Rear plate of a small three-stage gear train in a toy motor. Datum: motor shaft axis, with z = 0 on the motor's front face; angles from +x, y up.

- Motor: boss 6.0 x 1.2 mm; two 1.4 mm holes at radius 8, at 150 and 330 degrees. Stall torque 5 mN m must be held.
- Two 1.5 mm steel gear pins at radius 7.6, at 5 and -55 degrees.
- Acetal gears on them, 11.3 mm across, have their backs at z = 1.5 and 3.7 and want 0.15 mm of play. The first has a gate mark 2.9 mm from its pin.
- The nylon output wheel, on the motor's axis, has its back at z = 5.9. Pushed inward, it may move only 0.1 mm. The motor pinion, 5.4 mm across, turns behind it.
- The front plate begins at z = 9.55.
- Housing: walls at x = ±13.7 at the floor, leaning out 0.6 degrees to ±13.9 at the roof; floor 12.4 below, roof 8.8 above.
- The motor's two 0.6 mm leads pass over the plate at x = ±11, 7.2 above the axis.
- 200,000 a year.

Everything here is located from the motor, so one acetal moulding does all of it. The plate is 1.35 mm thick. Its 5.96 mm bore centres the boss, and two 1.24 mm pegs enter the can's holes; at stall each holds 5 / 16 = 0.3 N.

The steel pins press into 1.48 mm holes. The first gear runs against a ring 3.4 mm across, with a groove 0.45 mm deep round it that clears the gate mark. The groove is 7.4 mm across, and the plate outside it is level with the ring, so the gear's rim bears there too. A collar of the ring's diameter brings the second gear's stop forward to z = 3.55.

The output wheel needs a stop behind it, but the pinion and two gears are in the way. A curved wall at radius 3.15 to 4.55 fits in the free 170 degrees and ends at z = 5.8.

Three posts reach the front plate and set the spacing. Horns at both sides reach up to the roof; between them the plate stops 5.7 above the axis, under the leads. Acetal suits the dry thrust face of the nylon output wheel. With the two acetal gears it is a poorer pair and wears faster, but their straight teeth give hardly any end thrust.

The model, in FreeCAD:

```python
"""Rear cheek."""

import math

import FreeCAD as App
import Part
from FreeCAD import Vector

PITCH = 8.0
PLATE = 3.2
BRICK = 3 * PLATE
GAP = 0.1  # how far the output wheel may move inward
CLUTCH = 0.02  # interference a side on the boss, and across each steel pin; clearance a side to the housing walls
ROOF = 1.2
DRAFT = 0.6  # degrees on every deep wall
LEAN = math.tan(math.radians(DRAFT))
HOLE_Z = 5.8
MODULE = 1.0
DRIVE_TEETH = 24
DRIVE_CENTRES = MODULE * DRIVE_TEETH
MOTOR_BASE = 7 * PLATE
WHEEL_Z = BRICK + HOLE_Z
SHAFT_Z = WHEEL_Z + math.sqrt(DRIVE_CENTRES**2 - PITCH**2) - MOTOR_BASE
MOTOR_TOP = 8 * PLATE
MOTOR_INSIDE = 13.7
CORE_X = -1.8
CORE_BOSS = 6.0
CORE_HOLE, CORE_PCD, CORE_HOLE_ANGLE = 1.4, 16.0, 150  # the can's two M1.7 mounting holes
FINE_MODULE = 0.4
PINION_TEETH = 11
WHEEL_TEETH = 27
FINE_CENTRES = FINE_MODULE * (PINION_TEETH + WHEEL_TEETH) / 2
PIN_ANGLES = (5, -55)
LAST_FACE = 3.2
FINE_STEP = 2.2
FINE_X = -0.3
OUTPUT_X = FINE_X + 2 * FINE_STEP
GROOVE_R = 3.7
GROOVE_DEPTH = 0.45
THRUST_R, THRUST_ARC = (3.15, 4.55), (70, 240)  # the wall behind the output wheel
DOWEL_D = 1.5
DOWEL_L = 12.0
CHEEK_T, CHEEK_FOOT, CHEEK_TOP, COLLAR_D = 1.35, PLATE + 0.15, 21.3, 3.4
CHEEK_STEP = OUTPUT_X + LAST_FACE + 0.45 - CORE_X
CHEEK_POSTS, CHEEK_POST_D = [(-10, -8), (-10, 2), (11.5, -10.2)], 2.6


def polygon(points):
    """A closed wire through the points."""
    return Part.makePolygon(points + points[:1])


def slab(x0, x1, y0, y1, z0, z1, taper=0.0):
    """A rectangle at z0, extruded up or down to z1; a taper narrows it on the way."""
    less = abs(z1 - z0) * math.tan(math.radians(taper))
    ends = []
    for z, d in ((z0, 0), (z1, less)):
        ends.append(polygon([
            Vector(x0 + d, y0 + d, z),
            Vector(x1 - d, y0 + d, z),
            Vector(x1 - d, y1 - d, z),
            Vector(x0 + d, y1 - d, z),
        ]))
    return Part.makeLoft(ends, True, True)


def polar(radius, degrees):
    return radius * math.cos(math.radians(degrees)), radius * math.sin(math.radians(degrees))


def motor_inside(z):
    """Half the width inside the housing; z is here the height over its underside, which lies SHAFT_Z below the shaft."""
    return MOTOR_INSIDE + (z - PLATE) * LEAN


DOWELS = [polar(FINE_CENTRES, a) for a in PIN_ANGLES]


def cheek(post):
    """A plate of the gear frame, about the shaft, with three spacer posts."""
    low, top, horn = CHEEK_FOOT - SHAFT_Z, CHEEK_TOP - SHAFT_Z, MOTOR_TOP - ROOF - SHAFT_Z
    half = [(motor_inside(PLATE) - CLUTCH, low), (motor_inside(MOTOR_TOP - ROOF) - CLUTCH, horn), (MOTOR_INSIDE - 1.4, horn), (MOTOR_INSIDE - 1.4, top)]
    corners = half + [(-x, y) for x, y in half[::-1]]
    plate = Part.Face(polygon([Vector(x, y, 0) for x, y in corners])).extrude(Vector(0, 0, CHEEK_T))
    posts = [Part.makeCone(CHEEK_POST_D / 2, CHEEK_POST_D / 2 - post * LEAN, post, Vector(x, y, 0)) for x, y in CHEEK_POSTS]
    return plate.fuse(posts)


def collars(points, z):
    """Round the dowels, from the cheek's back to z."""
    return [Part.makeCone(COLLAR_D / 2, COLLAR_D / 2 - abs(z) * LEAN, abs(z), Vector(x, y, 0), Vector(0, 0, z)) for x, y in points]


def dowel_holes(z):
    return [Part.makeCylinder((DOWEL_D - CLUTCH) / 2, DOWEL_L, Vector(x, y, z - DOWEL_L)) for x, y in DOWELS]


def make_rear_cheek():
    """Centres the motor can by its boss; two pegs in the can's mounting holes take its torque.

    A wall half round the pinion is the output wheel's thrust face: pushed against it, the wheel stays 0.25 clear of the first gear's own pinion, which reaches z = 5.55 at most.
    """
    (inner, outer), (start, end), top = THRUST_R, THRUST_ARC, OUTPUT_X - CORE_X - GAP
    origin, up = Vector(0, 0, 0), Vector(0, 0, 1)

    section = Part.Face(polygon([
        Vector(inner, 0, 0),
        Vector(outer, 0, 0),
        Vector(outer - top * LEAN, 0, top),
        Vector(inner + top * LEAN, 0, top),
    ]))
    section.rotate(origin, up, (start - end) / 2)
    wall = section.revolve(origin, up, end - start)
    wall = wall.common(slab(outer * math.cos(math.radians(end - start) / 2) + 0.2, PITCH, -PITCH, PITCH, 0, top, DRAFT))
    wall.rotate(origin, up, (start + end) / 2)
    plate = cheek(CHEEK_STEP).fuse(wall).removeSplitter()

    groove = Vector(*DOWELS[0], CHEEK_T - GROOVE_DEPTH)
    plate = plate.cut(Part.makeCylinder(GROOVE_R, GROOVE_DEPTH, groove))
    added = [Part.makeCylinder(COLLAR_D / 2, GROOVE_DEPTH, groove)]
    added += collars(DOWELS[1:], CHEEK_T + FINE_STEP)
    for angle in (CORE_HOLE_ANGLE, CORE_HOLE_ANGLE + 180):
        added.append(Part.makeCylinder(CORE_HOLE / 2 - 0.08, 1.0, Vector(*polar(CORE_PCD / 2, angle), -1.0)))
    plate = plate.fuse(added).removeSplitter()

    boss = Part.makeCylinder(CORE_BOSS / 2 - CLUTCH, PITCH, Vector(0, 0, -PITCH / 2))
    return plate.cut(dowel_holes(PITCH) + [boss]).removeSplitter()


result = make_rear_cheek()
Part.show(result)
```
